The top hinge of an undercounter freezer's door is screwed to a front sheet only 0.61 mm thick, and this part must spread the hinge's load into the roof's rigid foam, which bears about 0.2 MPa. Taking the underside of the roof sheet and the back of the front sheet as datums, two M5 screws 24 mm apart lie 17.8 down and run into a nut plate of 44 × 16 × 6.35 behind this part; a plastic frame begins 25.8 down, and a moulded pocket stands 24.9 to the right of the screws' middle. With the door open, a pull of 150 N straight out can act on the hinge pin 60 down; 2,000 a year, sealed in for life.

A pull on the pin tries to tip the hinge out of the cabinet's front corner, so the part is an angle that turns this corner: a front leg for the screws and a long leg under the roof. It is S235, 3.42 thick, laser cut, bent once and zinc plated.

About the middle of the roof leg the moment is 150 × 58 = 8,700 N mm. At the bend, 44 wide, this gives 8,700 / (44 × 3.42² / 6) = 101 MPa, well inside S235 even without the roof sheet's help.

The roof leg runs 160 back and presses down on the foam, hardest at its far end if taken as stiff: 3 × 8,700 / (44 × 160²) = 0.023 MPa, about a tenth of what the foam bears.

The front leg is 24.8 high and stops 1 above the plastic frame. Its 5.5 holes let the screws pass to the nut plate, and the width of 44 matches that plate and clears the pocket by 2.9.

CAD program (OpenSCAD, mm):

```openscad
// Hinge anchor, drawn where it sits in the cabinet: x from the cabinet's middle,
// y back from the door's face, z up from the room's floor.
// The roof sheet's underside is at z = 823.78, the front sheet's back at y = 50.61.

$fn = 96;

SKIN = 0.61;
FRONT = 50;
TOP = 825;
NUT_L = 44;
NUT_PITCH = 24;
ANCHOR_L = 160;  // spreads the top hinge's load into the foam
ANCHOR_T = 3.42;
ROOM_TOP = 728;
BREAKER_W = 70;
TOP_HINGE_X = 262;
TOP_SCREW_Z = 806;
CLEAR_5 = 5.5;

NUT_HOLES = [-NUT_PITCH / 2, NUT_PITCH / 2];
TOP_SCREWS = [for (x = NUT_HOLES) [TOP_HINGE_X + x, FRONT, TOP_SCREW_Z]];

y = FRONT + SKIN;
z = TOP - 2 * SKIN;

function arc(centre, r, from, to, steps = $fn / 4) =
    [for (i = [0:steps])
        let (a = from + (to - from) * i / steps)
        centre + r * [cos(a), sin(a)]];

// Holes along y.
module holes(d, points, reach = 8) {
    for (p = points)
        translate(p)
            rotate([90, 0, 0])
                cylinder(d = d, h = 2 * reach, center = true);
}

// Sheet bent at the top front corner with an inside radius of t.
module section(t, bottom) {
    centre = [y + 2 * t, z - 2 * t];
    polygon(concat(
        [[y + ANCHOR_L, z]],
        arc(centre, 2 * t, 90, 180),
        [[y, bottom], [y + t, bottom]],
        arc(centre, t, 180, 90),
        [[y + ANCHOR_L, z - t]]
    ));
}

module anchor() {
    difference() {
        translate([TOP_HINGE_X - NUT_L / 2, 0, 0])
            rotate([90, 0, 90])
                linear_extrude(height = NUT_L)
                    section(ANCHOR_T, ROOM_TOP + BREAKER_W + 1);
        holes(CLEAR_5, TOP_SCREWS);
    }
}

anchor();
```
